- One of the two long sides of a shallow ring tray's frame. It helps to carry the trays stacked on top.
- Datum: z = 0 on top of the base plate, x = 0 at mid-length, y = 0 at the frame's outer face, with y pointing inwards.
- Base plate: reaches x = ±111.5 mm; its long edge is at y = 0.5 mm.
- Two cross walls, 4 mm thick and 27.5 mm high, butt against the inner face. Their outer faces are at x = ±112 mm. They are cut to length to suit.
- Cloth, 0.5 mm thick, is glued over the outside, the top and the inside. It must not wear through at the edges, and nothing may stand proud at the ends.
- The tray above rests on the top from y = 1.5 mm inwards; 20 N on the whole rim.
- Padding pushes outwards with about 7 N, centred at z = 6.6 mm.
- Dry indoor use; 60,000 a year.

The top edge has two jobs that pull apart: round enough for the cloth, flat enough for a stack. I take 4 mm MDF with R1 on all four long edges. That leaves a flat from y = 1 to 3 mm, and the tray above bears on 1.5 mm of it.

The height is 27.5 mm, level with the cross walls. The length is 223 mm, so each end stops 0.5 mm inside the cross wall's outer face. That isn't enough by itself, because a plain sawn end has square edges: the top one would stand about 0.1 mm above the cross wall's edge where that is rounded to R1, and the outer upright one could wear through the cloth at the tray's corner. So both edges have R1 too, at each end. The other end edges stay square, to keep the full length of the foot and the joint with the cross wall.

The foot has 223 x 2 = 446 mm² of glue. The 7 N push tips it with 7 x 6.6 = 46 N·mm, or 0.3 MPa at its edge, before the corners help. A plain butt joint will do.

The strip is ripped with its edges eased and then sawn to length, and the two edges at each end are sanded round. The wall must then be glued in with those edges upwards and outwards. The same 27.5 x 4 mm section can serve the cross walls, so there is one set-up and no routing.

The model, in OpenSCAD:

```openscad
// Long wall, lying on its outer face: Z is the brief's y, and Y is its height, measured from the middle.

$fn = 96;

LENGTH = 225;
HEIGHT = 31;
VELVET = 0.5;
WALL = 4;
EDGE_R = 1;
BASE = 2;
SETBACK = 0.5;  // of the base's edges and the long walls' ends
UNDERSIDE = 0.5;
SHELL_Z = UNDERSIDE + VELVET;
SHELL_L = LENGTH - 2 * VELVET;
SHELL_H = HEIGHT - VELVET - SHELL_Z;
BASE_L = SHELL_L - 2 * SETBACK;
WALL_H = SHELL_H - BASE;

eps = 0.01;

// Section across the length; its top outer corner is left square for the ends' spheres to round.
module section() {
    y = WALL_H / 2 - EDGE_R;
    hull() {
        translate([-y, EDGE_R]) circle(r = EDGE_R);
        translate([-y, WALL - EDGE_R]) circle(r = EDGE_R);
        translate([y, WALL - EDGE_R]) circle(r = EDGE_R);
        translate([y, 0]) square(EDGE_R);
    }
}

// Block with the top and outer edges rounded at each end, running past the section below and inside.
module rounded_ends() {
    hull()
        for (side = [-1, 1])
            translate([side * (BASE_L / 2 - EDGE_R), 0, 0]) {
                translate([0, WALL_H / 2 - EDGE_R, EDGE_R]) {
                    sphere(r = EDGE_R);
                    cylinder(r = EDGE_R, h = WALL - EDGE_R + eps);
                    rotate([90, 0, 0])
                        cylinder(r = EDGE_R, h = WALL_H - EDGE_R + eps);
                }
                translate([-EDGE_R, -WALL_H / 2 - eps, WALL - EDGE_R + eps])
                    cube([2 * EDGE_R, EDGE_R, EDGE_R]);
            }
}

// the long edges, and the top and outer upright ones at each end
intersection() {
    rounded_ends();
    rotate([90, 0, 90])
        linear_extrude(height = BASE_L + 2 * eps, center = true)
            section();
}
```
